A rover's frame has three upright posts of 45 mm square aluminium tube with 3 mm walls, open at the top. Please design what closes them and lets a crane lift the rover by the two front ones, together with two eye bolts at its rear.

The datum is the frame's top face, on the post's centre line. The tube is cut off 2 mm below it, and the finished top must be level with it. One wall has three 6.6 mm holes on its centre line, 18, 46 and 74 mm down. The lifting fitting takes two M6 screws from above, 22 mm apart along that wall and 7.6 mm from the post's centre, away from it.

Lifting load: 1,300 N upward at each front post, which is the whole rover, 90 kg, on two of the four slings, nearly tripled for snatching. Extruded tube varies, so the piece must still go in by hand. It should be removable. Six a year, all alike.

The lift has to pass from two vertical screws into a thin tube wall. A solid plug does both jobs: it takes the lifting threads and backs the wall where the side screws clamp it. I mill it from a 6061-T6 block in three set-ups.

The body is 38.2 mm square in a 39 mm bore, which leaves 0.4 mm a side for the tube's tolerance. Its long edges have 1.5 mm chamfers to clear the tube's inside corners, and its lower end a 1 mm lead-in. It reaches 88 mm down, past the lowest screw. A 2 mm cap, 44.2 mm long, rests on two of the walls and brings the top level.

Three M6 threads, 13 mm deep, take the side screws. At 1,300 N each carries 433 N, and the 3 mm wall sees 433 / (6 × 3) = 24 MPa. The lift acts 28.6 mm from the middle of that wall's thickness, so the plug's top bears on the wall's upper edge and the lowest screw also takes up to 1,300 × 28.6 / 72 = 516 N of tension, which is little for an M6. The side screws draw the plug 0.4 mm off centre, so the lifting threads lie 8 mm from its own middle. They are 16 mm deep.

The part in build123d (millimetres):

```python
"""Post plug."""

from dataclasses import dataclass
from build123d import *

BEAM = 45
PLUG_PLAY = 0.4  # a side, for the tolerance of extruded tube
PLUG_LEAD, PLUG_CORNER = 1, 1.5  # chamfers; that of the long edges clears the tube's inside corners
PITCH = {2: 0.4, 3: 0.5, 4: 0.7, 5: 0.8, 6: 1, 7: 0.75, 8: 1.25, 9: 0.5, 12: 1.75, 16: 1.5}
PY = (0, 1, 0)
NZ = (0, 0, -1)
ON_FOOT = (Align.CENTER, Align.CENTER, Align.MIN)
CUT = Mode.SUBTRACT


@dataclass
class Holes:
    """Like holes: their mouths, the way in, and "drill", "tap" or "ream"; seat is a counterbore, sink a countersink, floor the depth of a core that runs on."""
    at: list
    along: tuple
    d: float
    depth: float
    kind: str = "drill"
    through: bool = False
    seat: tuple = (0, 0)
    sink: float = 0
    floor: float = 0

    @property
    def core(self):
        return {"drill": self.d, "ream": round(self.d - 0.2, 1), "tap": round(self.d - PITCH.get(self.d, 0) + 0.001, 1)}[self.kind]

    @property
    def core_depth(self):
        return self.depth if self.through else self.floor or self.depth + {"drill": 0, "ream": 1, "tap": 2.5 * PITCH.get(self.d, 0)}[self.kind]

    def heads(self, lift=0):
        return [facing(Vector(p) + Vector(self.along) * (self.seat[1] - lift), -Vector(self.along)) for p in self.at]

    def threads(self):
        return [thread(self.d, p, Vector(p) + Vector(self.along) * self.depth) for p in self.at]


def tapped(at, along, size, depth, through=False):
    return Holes(at, along, size, depth, "tap", through)


def thread(d, start, end, male=False, pitch=None):
    return {"male": male, "d": d, "pitch": pitch or PITCH[d], "from": list(start), "to": list(end)}


def facing(at, way):
    return Location(Plane(origin=at, z_dir=way))


def block(x, y, z, mode=Mode.ADD):
    with Locations((sum(x) / 2, sum(y) / 2, sum(z) / 2)):
        Box(abs(x[1] - x[0]), abs(y[1] - y[0]), abs(z[1] - z[0]), mode=mode)


def square_plug(side, start, end, plane, both_ends=False, mode=Mode.ADD):
    """Along the plane's normal, with its long edges chamfered and a lead-in at its start."""
    with BuildPart(mode=Mode.PRIVATE) as plug:
        with BuildSketch(plane.offset(start)) as section:
            Rectangle(side, side)
            chamfer(section.vertices(), PLUG_CORNER)
        extrude(amount=end - start)
        chamfer(plug.faces().filter_by(plane).sort_by(Axis(plane.origin, plane.z_dir))[:1 + both_ends].edges(), PLUG_LEAD)
    add(plug.part, mode=mode)


def both(size, middle=0):
    return middle - size / 2, middle + size / 2


def drill(*groups):
    for h in groups:
        with Locations(*[facing(p, h.along) for p in h.at]):
            Cylinder(h.d / 2, h.depth, align=ON_FOOT, mode=CUT)
            if h.core_depth > h.depth:
                Cylinder(h.core / 2, h.core_depth, align=ON_FOOT, mode=CUT)
            if h.seat[0]:
                Cylinder(h.seat[0] / 2, h.seat[1], align=ON_FOOT, mode=CUT)
            if h.sink:
                Cone(h.sink / 2, h.d / 2, (h.sink - h.d) / 2, align=ON_FOOT, mode=CUT)


POST = (BEAM, BEAM, 3)
POST_CAP = 2
POST_PLUG_L = 88
POST_BOLT_Z = (-18, -46, -74)  # from the frame's top
POST_PLUG_W = BEAM - 2 * (POST[2] + PLUG_PLAY)
POST_PLUG_THREADS = tapped([(0, -POST_PLUG_W / 2, z) for z in POST_BOLT_Z], PY, 6, 13)
HOIST_THREADS = tapped([(x, 8, 0) for x in both(22)], NZ, 6, 16)

with BuildPart() as plug:
    square_plug(POST_PLUG_W, -POST_PLUG_L, -POST_CAP, Plane.XY)
    block(both(POST_PLUG_W), both(BEAM - 2 * PLUG_PLAY), (-POST_CAP, 0))
    drill(POST_PLUG_THREADS, HOIST_THREADS)

result = plug.part
```
